A fan module is pulled from a rack switch by pinching two tabs on either side of a narrow post. The post's end needs a broader, smooth head that covers it and that fingers can hold.

- The post ends in a flat 4.7 × 9.7 mm face, with a 2.5 mm hole in its middle. A 2.2 mm thread-forming screw comes through from behind and stands 10 mm out of its seat, which lies 5.8 mm behind the face.
- Pinched, the tabs come within 5.7 mm of the middle at the plane of that face, on the post's broad, 9.7 mm sides, and slope away outward from there.
- The head may be pulled with 50 N.
- Handled with bare fingers, in air up to 40 °C; flame class V-0.
- 20,000 a year.

The head is wider than the post, so moulded on the post it would be an undercut; as a separate cap it needs only a plain two-part mould. It is PC-ABS V0, parted at the rim.

The cap is 10.4 mm wide, which leaves 0.5 mm to the pinched tabs at the rim, and 10.6 mm high, just over the post's 9.7 mm. Upper and lower sides are bowed to a 23 mm radius. The outer edge is rounded 0.7 mm for the fingers.

It stands 6.1 mm high. The screw reaches 4.2 mm into it, and the 1.8 mm hole is 4.8 mm deep, so the tip doesn't bottom. A pull of 50 N on the thread is 50 / (π × 2.2 × 4.2) = 1.7 MPa in shear.

Inside it is hollow, with 1.4 mm side walls, a 1.3 mm front and a boss about 5 mm across round the hole. Solid, it would sink at the face.

CAD program (CadQuery, mm):

```python
"""Centre cap."""

import math

import cadquery as cq

CAP_W, CAP_H, CAP_L, CAP_T, CAP_R = 10.4, 10.6, 6.1, 1.3, 23

# Half width and half height at the barrel's corners
x = CAP_W / 2
y = math.sqrt(CAP_R**2 - x**2) - (CAP_R - CAP_H / 2)

barrel = (
    cq.Sketch()
    .segment((x, -y), (x, y))
    .arc((x, y), (0, CAP_H / 2), (-x, y))
    .segment((-x, y), (-x, -y))
    .arc((-x, -y), (0, -CAP_H / 2), (x, -y))
    .assemble()
    .vertices()
    .fillet(1)
)
cap = (
    cq.Workplane("XY")
    .placeSketch(barrel)
    .extrude(CAP_L, taper=1)
    .faces(">Z")
    .edges()
    .fillet(0.7)
)

# Hollow underside
recess = cq.Sketch().rect(CAP_W - 2.8, CAP_H - 3.4).vertices().fillet(0.8)
pocket = cq.Workplane("XY").placeSketch(recess).extrude(CAP_L - CAP_T, taper=1)

# Tapered post with its bore
post = (
    cq.Workplane("XZ")
    .polyline([(0.9, 0), (2.4, 0), (2.5, CAP_L - CAP_T), (0.9, CAP_L - CAP_T)])
    .close()
    .revolve(360, (0, 0, 0), (0, 1, 0))
)

result = cap.cut(pocket).union(post)
```
